Design the first gear of a small floor robot's reducer, the one on the motor. All heights are from the motor's mounting face.

The motor's shaft is 2 mm across, knurled, and ends at 9.4 mm. It turns at 7,500 rpm under load and gives 3.5 mN m when stalled, which happens only if the drive jams. The gear drives an acetal wheel with 38 teeth: module 0.7, 20 degree pressure angle, profile shift −0.3. The wheel's teeth lie between 3.2 and 7.2 mm, its axis is 18.0 mm away, and it should turn at about 2,570 rpm.

The gearbox floor ends at 1.6 mm and the lid begins at 16.2 mm. The box is closed and greased once, for life. Assembly pushes the gear on from the shaft's end, with no gauge to set its height. We build 100,000 robots a year, with one of these in each.

7,500 rpm down to 2,570 on a 38-tooth wheel asks for 13 teeth. At 20 degrees, 13 teeth would be undercut, and a profile shift of at least (17 − 13)/17 = 0.24 prevents that. I use 0.3, which matches the wheel's −0.3 and keeps the centre distance.

The load is small: 3.5 mN m at 4.55 mm radius is 0.8 N on the teeth. Moulded PA6 carries that, and it runs against acetal, so like plastics do not rub.

The bore is 1.98 mm for a light press on the knurled shaft. It is blind, 7 mm deep, and its floor stops on the shaft's end. That sets the height without a gauge: the gear stands from 2.4 to 10.4 mm, clear of the gearbox floor and over the whole face of the wheel. A chamfer at the mouth leads the shaft in. The closed end is also where the plastic is fed, away from the teeth.

The model, in CadQuery:

```python
"""Motor pinion. The floor of its bore stops on the end of the motor's shaft.
z = 0 is the bore's mouth, 2.4 mm above the motor's mounting face."""

import math
import cadquery as cq

LIGHT_PRESS = 0.02
PLAY = 0.2
MODULE = 0.7
PRESSURE_ANGLE = 20
TOOTH_THINNING = 0.07
STAGES = ((20, 63, 0), (17, 53, 0), (13, 38, 0.3))
MOTOR_PINION_L = 8
BOX_SEAT = 2.6
MOTOR_SHAFT_D = 2
MOTOR_SHAFT_L = 9.4


def polar(radius, angle):
    return radius * math.cos(math.radians(angle)), radius * math.sin(math.radians(angle))


def gear_outline(teeth, shift=0, addendum=1):
    """Involute teeth on radial feet, with a gap on -x."""
    pressure = math.radians(PRESSURE_ANGLE)
    pitch_r = MODULE * teeth / 2
    base_r, tip_r, root_r = pitch_r * math.cos(pressure), pitch_r + MODULE * (addendum + shift), pitch_r - MODULE * (1.25 - shift)
    thickness = MODULE * (math.pi / 2 + 2 * shift * math.tan(pressure)) - TOOTH_THINNING

    def half_angle(radius):
        """Half the angle that a tooth spans at a radius."""
        roll = math.acos(min(base_r / radius, 1))
        return math.degrees(thickness / (2 * pitch_r) + math.tan(pressure) - pressure - math.tan(roll) + roll)

    mid_r = (base_r + tip_r) / 2
    foot, mid, tip = half_angle(base_r), half_angle(mid_r), half_angle(tip_r)
    step = 360 / teeth
    first = 180 + step / 2

    outline = cq.Workplane("XY").moveTo(*polar(root_r, first - foot))
    for i in range(teeth):
        angle = first + i * step
        outline = (
            outline.lineTo(*polar(base_r, angle - foot))
            .threePointArc(polar(mid_r, angle - mid), polar(tip_r, angle - tip))
            .lineTo(*polar(tip_r, angle + tip))
            .threePointArc(polar(mid_r, angle + mid), polar(base_r, angle + foot))
            .lineTo(*polar(root_r, angle + foot))
            .threePointArc(polar(root_r, angle + step / 2), polar(root_r, angle + step - foot))
        )
    return outline.close()


teeth = STAGES[-1][0]
shift = STAGES[-1][2]
length = MOTOR_PINION_L
hole = MOTOR_SHAFT_D - LIGHT_PRESS
depth = MOTOR_SHAFT_L - BOX_SEAT + PLAY

bore = cq.Workplane("XY").circle(hole / 2).extrude(depth)

result = (
    gear_outline(teeth, shift, addendum=0.9)
    .extrude(length)
    .cut(bore)
    # lead-in on the bore's mouth
    .faces("<Z")
    .edges(cq.selectors.NearestToPointSelector((0, 0, 0)))
    .chamfer(0.3)
)
```
